Fingers and cardboard dust must be kept out of a belt drive on the side of a linear actuator, by a guard that only a tool can open. The drive sits on a plate 87 mm wide and 16 mm thick, which lies on the actuator's side and runs from 41 mm above the drive shaft's centre to 168 mm below it; the plate's two long edges have M4 threads 10 mm from the actuator's side, 14 and 118 mm below the centre. The belt sweeps a radius of 38.1 mm round the shaft, and a 30 mm pulley 111 mm below, which can be moved 3 mm down and 5 mm up, reaches 47 mm out from the actuator's side. A tension screw in the plate's lower edge, 10.5 mm from that side, must stay within reach, and the guard may stand out 70 mm at most; it carries no load but knocks, and 400 are made a year.

A guard with straight sides and no load can be folded from one sheet, with no mould to pay for at 400 a year. I use 1.2 mm DC01, laser-cut, bent to a 2 mm inside radius, and powder-coated against rust.

It is a tray of 90 x 209 mm that stands 50 mm out, so its inside is 1.8 mm beyond the end of the small pulley. At the top it clears the belt by 1.7 mm.

The four sides end at two levels. The long ones lap over the plate's edges, with 0.3 mm of play on each side, and stop 0.5 mm short of the actuator. They have the four 4.5 mm screw holes. The short ones end at the plate's outer face, so the lower one leaves the tension screw free with the guard closed.

At the corners the short sides fit between the long ones with gaps of 0.4 mm. The sheet leaves only small bend reliefs open there, too small for a finger. Alone it wouldn't keep cardboard dust out, though: each relief is 3.2 x 3.2 x 4.4 mm, and the gap beside it is 30 mm long. So the drawing calls for a bead of sealant inside each corner after coating, which fills relief and gap and ends at the short side's rim, clear of the plate. The model below is the bare sheet, from which the blank is cut, and names the bead in a comment.

The part in OpenSCAD (millimetres):

```openscad
// Reduction cover. A tray with four folded sides.

$fn = 96;

SHAFT_H = 50;
CLEAR_M4 = 4.5;
BOX_WIDTH = 90;
BOX_HEIGHT = 209;
BOX_THICK = 50;
BOX_TOP_H = 91;
PLATE_THICK = 16;
BOX_MID = BOX_TOP_H - BOX_HEIGHT / 2 - SHAFT_H;
COVER_SCREW_HS = [36, -68];
COVER_SCREW_OUT = 10;
COVER_SHEET = 1.2;
COVER_BEND_R = 2;
COVER_GAP = 0.4;
COVER_RIM = 0.5;
eps = 0.01;

// How far out the sides stand, the level of their rims, and half their length.
// The long sides lap over the plate's edges.
x = BOX_WIDTH / 2;
long_rim = COVER_RIM;
long = BOX_HEIGHT / 2;

y = BOX_HEIGHT / 2;
short_rim = PLATE_THICK;
short = BOX_WIDTH / 2 - COVER_SHEET - COVER_GAP;

bend = COVER_BEND_R + COVER_SHEET;
relief = BOX_THICK - bend - COVER_SHEET;

// An upright section with its two top corners rounded.
module arch(out, bottom, top, r) {
    hull() {
        for (s = [-1, 1])
            translate([s * (out - r), top - r])
                circle(r);
        translate([-out, bottom])
            square([2 * out, top - r - bottom]);
    }
}

// The section of a bent sheet, open at the rim.
module folded(out, rim) {
    difference() {
        arch(out, rim, BOX_THICK, bend);
        arch(out - COVER_SHEET, rim - eps, BOX_THICK - COVER_SHEET, COVER_BEND_R);
    }
}

translate([0, BOX_MID, 0])
difference() {
    union() {
        rotate([90, 0, 0])
            linear_extrude(2 * (y - bend), center = true)
                folded(x, long_rim);
        rotate([90, 0, 90])
            linear_extrude(2 * (x - bend), center = true)
                folded(y, short_rim);

        // The sides widen and shut the corners, all but the bend reliefs and
        // narrow gaps; sealant, not modelled, fills both after coating
        for (s = [-1, 1]) {
            translate([s > 0 ? x - COVER_SHEET : -x, -long, long_rim])
                cube([COVER_SHEET, 2 * long, relief - long_rim]);
            translate([-short, s > 0 ? y - COVER_SHEET : -y, short_rim])
                cube([2 * short, COVER_SHEET, relief - short_rim]);
        }
    }

    // Screw holes, through both long sides
    for (h = COVER_SCREW_HS)
        translate([0, h - SHAFT_H - BOX_MID, COVER_SCREW_OUT])
            rotate([0, 90, 0])
                cylinder(d = CLEAR_M4, h = 2 * (x + eps), center = true);
}
```
